We need the upright at each rear corner of a small outdoor robot's frame, 400 a year. Heights are from the frame's underside. All neighbouring tubes are S235, 20 mm square.

- Two side rails end on the post's front face, centred at 10 and 73 mm.
- A cross tube ends on its inner face at 73 mm.
- The top rail lies across its upper end, with its underside at 101.5 mm.
- A 5 mm drive plate laps the outer face up to 16 mm.
- The deck's rear leg comes down 21 mm behind the rail ends. An M5 × 16 screw holds it at 73 mm, driven from behind. Nobody can reach inside to hold a nut. The screw enters the post by 13 mm.

Lifting the robot puts 130 N up into each post. A jolt at the wheel adds up to 28 N m of bending.

The post joins five steel pieces, so it is steel that welds to them: S235 tube, 20 × 20 × 1.2 mm, sawn square to 101.5 mm. Matching the rails' width keeps the outer side flush for the drive plate.

The load hardly matters. 28 N m on a section modulus of about 500 mm³ is 56 MPa, and the 130 N lift adds under 5.

What settles the section is the leg's screw. A 7 mm hole at 73 mm takes an M5 rivet nut, which is set from outside. Its 1 mm head fills the gap between post and leg. The screw reaches 13 mm in and the far wall begins at 18.8 mm, so it ends free. A solid bar would need a tapped hole and weigh over four times as much.

The model, in CadQuery:

```python
"""Rear post, drawn lying along x. x is the height above the ground, so the frame's underside is at x = 200; +z faces the robot's rear."""

import cadquery as cq

RIVET_HOLE = {5: 7, 6: 9}
RIVET_HEAD = {5: 1, 6: 1.5}
DECK_Z = 325
DECK_T = 2
LEG_SCREW_Z = 273
TUBE, TUBE_WALL = 20, 1.2
TOP_Z, LOW_Z = DECK_Z - DECK_T - RIVET_HEAD[6] - TUBE / 2, 210
FRAME_FLOOR = LOW_Z - TUBE / 2
POST_TOP = TOP_Z - TUBE / 2

start, end = FRAME_FLOOR, POST_TOP
bore = (
    cq.Workplane("YZ", origin=(start, 0, 0))
    .rect(TUBE - 2 * TUBE_WALL, TUBE - 2 * TUBE_WALL)
    .extrude(end - start)
    .edges("|X")
    .fillet(TUBE_WALL)
)
tube = (
    cq.Workplane("YZ", origin=(start, 0, 0))
    .rect(TUBE, TUBE)
    .extrude(end - start)
    .edges("|X")
    .fillet(2 * TUBE_WALL)
    .cut(bore)
)
rivet_hole = cq.Workplane("XY", origin=(LEG_SCREW_Z, 0, 0)).circle(RIVET_HOLE[5] / 2).extrude(TUBE)

result = tube.cut(rivet_hole)
```
